One arm of a pair of hedge shears carries a cutting edge from 18 to 221 mm ahead of the pivot and takes 250 N from a hand 250 mm behind it, in rain and sap, 20,000 a year. From the pivot centre, with x to the tip and z=0 on the inner face, the bolt's 8.05 mm square must turn with this arm under a 24.5 mm washer, while the 5.5 mm thick opposing arm below has a rear edge through (-39,0) slanting 43° forward to -y, a shoulder through (-42,0) slanting 43° forward to +y, and a stop on y=0 from x=-46 to -55. The handle's axis starts at (-81.8,-31.5,8), runs back 13.5° outward and 12° up, and has 14.5 and 11.5 mm bores to 56 and 96 mm, crossed by a 3 mm pin at 28 mm.

Blade, shank and tang are one C45 drop forging, so no joint carries the 62.5 N m at the pivot. There the land, 33 mm wide and 5.5 mm thick, takes it at about 80 MPa.

The shank is 13 mm deep, so that its heel reaches the opposing stop. Shoulder and slanting edge follow the other arm at 43°, with 2 mm between. The heel is cut back ahead of x=-46, where the other stop begins.

The edge bows 0.8 mm toward the other blade and the face behind it falls away by 0.5°, so that ahead of the land only the edges rub. The 18° flanks still leave 6° of draft after the 12° crank.

A broached 8.2 mm square keys the bolt with 0.15 mm of play. The tang is 0.4 mm under both bores, because a forged diameter varies too much for a drive fit; adhesive fills the gap. Blade, land and heel are hardened. The arm is nickel plated, but its inner face and edge are ground afterwards and need oil.

The model, in FreeCAD:

```python
"""Upper arm."""

import FreeCAD as App
import Part
from FreeCAD import Vector
from math import asin, atan, cos, degrees, radians, sin, sqrt, tan

LAND_HALF = 16.5
BLADE_T = 5.5
TIP_T = 4.3
BOW = 0.8  # each edge curves toward the other blade, so far at the tip; it presses with 10 to 30 N where they cross
BACK_OFF = 0.5
TIP = (222, -1.2)  # over the centreline, so that the tips still cross when the heels are 0.1 full
BACK_CREST = (162, 18.5)
CURVE_START = -10  # the edge is slightly convex from here
EDGE_START = 18
EDGE_SET_BACK = 1.2  # of the ground edge from the forged outline
EDGE_ANGLE = 45
FACET_ANGLE = 18
FACET_RISE = 0.5  # over the land's inner face, of the facet's line run on to the ground edge; the bevel ends the facet at 0.74
SPARE = 15  # room in the cuts for what the model's outline has past the forged edge and tip; the forging has none of it
GROUND_FROM = -38  # the outer face is ground from here to the tip
RAMP_L, RAMP_R = 7, 10  # a forged slope leads from there up to the shank
FLANK, FLANK_R = 18, 1.5  # draft, and the radius of the shank's edges
STOCK = 1  # of the forging on both faces, shoulder, heel and slanting edge
LAP_X, LAP_ANGLE, LAP_R = -39, 43, 7.5  # the land's slanting edge leaves the centreline here
LAP_GAP = 3  # along x, to the other arm's shoulder
SHOULDER_R = 1.5
HEEL_X, HEEL_R = -53.5, 4
RELIEF_X, RELIEF_Y = -46, -1.5  # the heel falls away from here to the slanting edge, clear of the other arm's shoulder fillet
KNEE_X, KNEE_R = -46, 22  # the shank's outside turns away here
ELBOW_Y, ELBOW_R = -39.5, 7
SHANK_ANGLE = 45
NECK_W, THROAT_R = 17, 4
CRANK_X, CRANK_R = -43, 10
CRANK = 12  # the handles rise toward the nut side
RECESS_PATH = [(-46.5, -9.5), (-52, -11.5), (-69.5, -28), (-74.5, -30.5)]
RECESS_W, RECESS_RAMP = 6.5, 4
RECESS_DEEP, RECESS_SLOPE = 1.4, 40
NOSE, SPLAY = (-80.5, -31.5), 13.5
HANDLE_L = 214
TANG_STEPS = [(14.5, 45), (11.5, 85)]  # (bore, end of the tang's step in it)
TANG_BED = 0.4  # on the diameter, between tang and bore; epoxy fills it, whether the forging is lean or full
TANG_ROOT, TANG_END_D = -4, 5  # where it leaves the shank, and across its point
TANG_TAPER = 8  # length of the taper after each step
PIN_D = 3
PIN_AT = 28
SQUARE_HOLE, HOLE_CORNER_R = 8.2, 0.5  # in the upper arm
SHANK_T = BLADE_T + STOCK  # to each side of the inner face
SHOULDER_X = LAP_X - LAP_GAP
UP = Vector(0, 0, 1)
ON_NECK = App.Placement(Vector(*NOSE, 0), App.Rotation(UP, 180 + SPLAY))  # x runs along the handle
LAP_WAY = Vector(cos(radians(LAP_ANGLE)), -sin(radians(LAP_ANGLE)), 0)
ACROSS_SHOULDER = App.Placement(
    Vector(SHOULDER_X, 0, 0), App.Rotation(UP.cross(LAP_WAY), UP, LAP_WAY)
)  # x toward the blade, y up
EDGE_R = ((TIP[0] - CURVE_START) ** 2 + (TIP[1] + LAND_HALF) ** 2) / (2 * (TIP[1] + LAND_HALF))  # as forged
EDGE_SWEEP = degrees(asin((TIP[0] - CURVE_START) / EDGE_R))
PLUNGE = (EDGE_START - CURVE_START) / EDGE_R  # in radians along the edge
ACROSS_EDGE = App.Placement(
    Vector(CURVE_START + EDGE_R * sin(PLUNGE), EDGE_R * (1 - cos(PLUNGE)) - LAND_HALF, 0),
    App.Rotation(
        Vector(-sin(PLUNGE), cos(PLUNGE), 0),
        UP,
        Vector(cos(PLUNGE), sin(PLUNGE), 0),
    ),
)  # x into the blade, y up
ALONG_BLADE = (
    ACROSS_EDGE
    * App.Placement(Vector(EDGE_SET_BACK, 0, 0), App.Rotation(Vector(0, 0, 1), BACK_OFF))
    * App.Placement(Vector(0, 0, 0), App.Rotation(Vector(0, 1, 0), -90))
)  # x toward the tip, y up
BOWED_TIP = ALONG_BLADE.inverse().multVec(Vector(*TIP, -BOW))
BOW_R = (BOWED_TIP.x ** 2 + BOWED_TIP.y ** 2) / (2 * abs(BOWED_TIP.y))
CRANK_AXIS = (Vector(CRANK_X, 0, CRANK_R), Vector(0, 1, 0))  # base and direction


def slant(x, y, angle):
    """The point at y on the line that leaves the x axis at x under that angle."""
    return x + y / tan(radians(angle)), y


def meet(start, way, other, other_way):
    """The point where the line from start meets the line from other."""
    across = other_way.cross(UP)
    return start + way * ((other - start).dot(across) / way.dot(across))


def cranked(part):
    """Moves what lies behind the crank to its place."""
    return part.rotated(*CRANK_AXIS, CRANK)


def placed(shape, plane):
    """Moves a shape from the origin onto the plane."""
    shape.Placement = plane
    return shape


def polygon_face(points, z=0):
    corners = [Vector(x, y, z) for x, y in points]
    return Part.Face(Part.makePolygon(corners + corners[:1]))


def block(plane, points, low, high):
    """The polygon in the plane's own x and y, extruded from low to high over the plane."""
    return placed(polygon_face(points, low).extrude(Vector(0, 0, high - low)), plane)


def round_edge(solid, point, radius):
    """Fillets the edge whose middle is nearest to the point."""
    edge = min(solid.Edges, key=lambda edge: edge.CenterOfMass.distanceToPoint(point))
    return solid.makeFillet(radius, [edge])


def arm_outline(z):
    """Blade, land and shank at height z over the forging's parting."""
    inset = z * tan(radians(FLANK))
    inner, outer = (ON_NECK.multVec(Vector(0, side * NECK_W / 2, 0)) for side in (-1, 1))
    neck_way = ON_NECK.Rotation.multVec(Vector(1, 0, 0))
    heel, knee = Vector(*slant(HEEL_X, STOCK, SHANK_ANGLE)), Vector(KNEE_X, -LAND_HALF)
    throat = meet(inner, neck_way, heel, Vector(1, tan(radians(SHANK_ANGLE))))
    elbow = Vector(slant(KNEE_X, ELBOW_Y + LAND_HALF, SHANK_ANGLE)[0], ELBOW_Y)
    lap, lap_end = (
        Vector(*slant(LAP_X - STOCK / sin(radians(LAP_ANGLE)), y, LAP_ANGLE)) for y in (STOCK, LAND_HALF)
    )

    # the back curves from its crest to the tip, and runs on straight
    back_start, crest, tip = Vector(0, LAND_HALF), Vector(*BACK_CREST), Vector(*TIP)
    back, chord = (crest - back_start).normalize(), tip - crest
    back_corner = crest + back * (chord.dot(chord) / (2 * chord.dot(back)))
    back_r = chord.dot(chord) / (2 * chord.cross(back).Length)

    # the edge is curved as forged until well into the ground part; from there the model runs on straight, outside the forging
    edge_corner = Vector(EDGE_START, -LAND_HALF)
    edge_turn = 2 * atan((EDGE_START - CURVE_START) / EDGE_R)
    past_tip = meet(edge_corner, Vector(1, tan(edge_turn)), back_corner, tip - back_corner)

    # clockwise, with the radius at the parting; it is negative in a hollow corner
    corners = [
        (back_start, 0),
        (back_corner, back_r),
        (past_tip, 0),
        (edge_corner, EDGE_R),
        (knee, -KNEE_R),
        (elbow, ELBOW_R),
        (outer, 0),
        (inner, 0),
        (throat, -THROAT_R),
        (heel, HEEL_R),
        (lap, STOCK - LAP_R),
        (lap_end, 0),
    ]
    points = [point for point, _ in corners]
    inward = [(end - start).normalize().cross(UP) for start, end in zip(points, points[1:] + points[:1])]
    height = Vector(0, 0, z)
    turns = []  # one point for a sharp corner, three for an arc
    for i, (point, radius) in enumerate(corners):
        before, after = inward[i - 1], inward[i]
        middle = before + after
        to_centre = middle * (1 / (1 + before.dot(after)))
        if radius:
            centre = point + to_centre * radius + height
            turns.append([centre - way * (radius - inset) for way in (before, middle.normalize(), after)])
        else:
            turns.append([point + to_centre * inset + height])

    edges = []
    for turn, following in zip(turns, turns[1:] + turns[:1]):
        if len(turn) == 3:
            edges.append(Part.Arc(*turn).toShape())
        edges.append(Part.makeLine(turn[-1], following[0]))
    return Part.Wire(edges)


def tang():
    # round, in two steps that follow the bore, with narrow flats level with the shank's faces
    (root_d, root_end), (thin_d, end) = ((bore - TANG_BED, end) for bore, end in TANG_STEPS)
    turned = polygon_face([
        (TANG_ROOT, 0),
        (end + TANG_TAPER + 1, 0),
        (end + TANG_TAPER, TANG_END_D / 2),
        (end, thin_d / 2),
        (root_end + TANG_TAPER, thin_d / 2),
        (root_end, root_d / 2),
        (TANG_ROOT, root_d / 2),
    ]).revolve(Vector(0, 0, 0), Vector(1, 0, 0), 360)
    flats = Part.makeBox(2 * HANDLE_L, 2 * root_d, 2 * SHANK_T, Vector(-HANDLE_L, -root_d, -SHANK_T))
    return placed(turned.common(flats), ON_NECK)


def recess():
    """The dog-leg hollow in the shank's face: sloping sides, and a ramp at each end."""
    top, floor = RECESS_W / 2, RECESS_W / 2 - RECESS_DEEP * tan(radians(RECESS_SLOPE))
    points = [Vector(x, y, SHANK_T) for x, y in RECESS_PATH]
    ways = [(end - start).normalize() for start, end in zip(points, points[1:])]

    # the path, with its corners rounded
    edges, last = [], points[0]
    for corner, before, after in zip(points[1:], ways, ways[1:]):
        half_turn = before.getAngle(after) / 2
        reach = RECESS_W * tan(half_turn)
        arc_start, arc_end = corner - before * reach, corner + after * reach
        arc_mid = corner + (after - before).normalize() * (RECESS_W / cos(half_turn) - RECESS_W)
        edges += [Part.makeLine(last, arc_start), Part.Arc(arc_start, arc_mid, arc_end).toShape()]
        last = arc_end
    edges.append(Part.makeLine(last, points[-1]))
    path = Part.Wire(edges)

    start, way = points[0], ways[0]
    side = UP.cross(way)
    section = [
        start + side * x + UP * y
        for x, y in [(-top, 0), (-floor, -RECESS_DEEP), (floor, -RECESS_DEEP), (top, 0)]
    ]
    hollow = path.makePipeShell([Part.makePolygon(section + section[:1])], True, False, 1)
    for end, inward in ((start, way), (points[-1], ways[-1] * -1)):
        ramp = block(
            App.Placement(end, App.Rotation(inward, UP, inward.cross(UP))),
            [(0, 0), (-1, -2 * RECESS_DEEP), (2 * RECESS_RAMP, -2 * RECESS_DEEP)],
            -top - 0.2,
            top + 0.2,
        )
        hollow = hollow.cut(ramp)
    return hollow


def arm_body():
    """An arm before its edge, heel and hole are cut."""
    half = Part.makeLoft([arm_outline(0), arm_outline(SHANK_T)], True, True)
    face = max(half.Faces, key=lambda face: face.CenterOfMass.z)
    half = half.makeFillet(FLANK_R, [edge for edge in face.Edges if edge.CenterOfMass.x < CRANK_X])
    half = half.cut(recess())
    straight = half.fuse(half.mirror(Vector(0, 0, 0), UP))  # the shank's far face is alike
    straight = straight.fuse(tang()).removeSplitter()

    # shoulder, and the land's inner face
    land = block(
        ACROSS_SHOULDER,
        [(0, 0), (0, -2 * SHANK_T), (TIP[0], -2 * SHANK_T), (TIP[0], 0)],
        -TIP[0],
        TIP[0],
    )
    land = round_edge(land, Vector(SHOULDER_X, 0, 0), SHOULDER_R)
    behind_edge = placed(
        Part.makeBox(4 * TIP[0], 4 * TIP[0], 2 * TIP[0], Vector(-2 * TIP[0], -2 * TIP[0], -2 * TIP[0])),
        ACROSS_EDGE,
    )
    straight = straight.cut(land.common(behind_edge))

    # the blade's inner face, bowed and backed off
    low = -3 * LAND_HALF
    heel_end = Vector(0, 0, low)
    half_way, far = (Vector(x, sqrt(BOW_R ** 2 - x ** 2) - BOW_R, low) for x in (TIP[0] / 2, TIP[0]))
    below = Part.makePolygon([far, Vector(TIP[0], -2 * SHANK_T, low), Vector(0, -2 * SHANK_T, low), heel_end])
    bowed = Part.Wire([Part.Arc(heel_end, half_way, far).toShape()] + below.Edges)
    inner = placed(Part.Face(bowed).extrude(Vector(0, 0, 6 * LAND_HALF)), ALONG_BLADE)
    straight = straight.cut(inner)

    # outer face
    top = 2 * SHANK_T - BLADE_T
    outer = block(
        App.Placement(Vector(0, 0, 0), App.Rotation(Vector(1, 0, 0), 90)),
        [
            (GROUND_FROM - 2 * RAMP_L, top),
            (GROUND_FROM, BLADE_T),
            (EDGE_START, BLADE_T),
            (TIP[0], TIP_T - BOW),
            (TIP[0] + SPARE, TIP_T - BOW),
            (TIP[0] + SPARE, top),
        ],
        -2 * LAND_HALF,
        2 * LAND_HALF,
    )
    straight = straight.cut(round_edge(outer, Vector(GROUND_FROM, 0, BLADE_T), RAMP_R))

    before_crank = Part.makeBox(
        2 * HANDLE_L, 2 * HANDLE_L, 2 * HANDLE_L, Vector(CRANK_X, -HANDLE_L, -HANDLE_L)
    )
    front, rear = straight.common(before_crank), straight.cut(before_crank)
    bend = min(front.Faces, key=lambda face: face.CenterOfMass.x).revolve(*CRANK_AXIS, CRANK)
    return front.fuse(bend).fuse(cranked(rear))


def sharpened_arm():
    edge_top = FACET_RISE / (1 - tan(radians(FACET_ANGLE)) / tan(radians(EDGE_ANGLE)))
    facet_w = (SHANK_T - FACET_RISE) / tan(radians(FACET_ANGLE))

    # cutting edge and facet
    foot = slant(0, -BOW - STOCK, EDGE_ANGLE)
    edge = polygon_face([
        foot,
        slant(0, edge_top, EDGE_ANGLE),
        (facet_w, SHANK_T),
        (-SPARE, SHANK_T),
        (-SPARE, foot[1]),
    ]).revolve(Vector(EDGE_R - EDGE_SET_BACK, 0, 0), Vector(0, 1, 0), EDGE_SWEEP)
    edge = placed(edge, ACROSS_EDGE * App.Placement(Vector(EDGE_SET_BACK, 0, 0), App.Rotation()))

    # closing stop, relief and slanting edge
    corner = slant(LAP_X, RELIEF_Y, LAP_ANGLE)
    heel = block(
        App.Placement(),
        [(2 * HEEL_X, 0), (RELIEF_X, 0), corner, slant(LAP_X, 2 * LAND_HALF, LAP_ANGLE)],
        -2 * SHANK_T,
        2 * SHANK_T,
    )
    heel = round_edge(heel, Vector(*corner, 0), LAP_R)

    pin = placed(Part.makeCylinder(PIN_D / 2, 4 * SHANK_T, Vector(PIN_AT, 0, -2 * SHANK_T)), ON_NECK)
    return arm_body().cut(edge).cut(heel).cut(cranked(pin))


# keys the bolt
square = Part.makeBox(SQUARE_HOLE, SQUARE_HOLE, SHANK_T, Vector(-SQUARE_HOLE / 2, -SQUARE_HOLE / 2, 0))
square = square.makeFillet(
    HOLE_CORNER_R,
    [edge for edge in square.Edges if abs(edge.Vertexes[0].Z - edge.Vertexes[1].Z) > SHANK_T / 2],
)

result = sharpened_arm().cut(square)
Part.show(result)
```
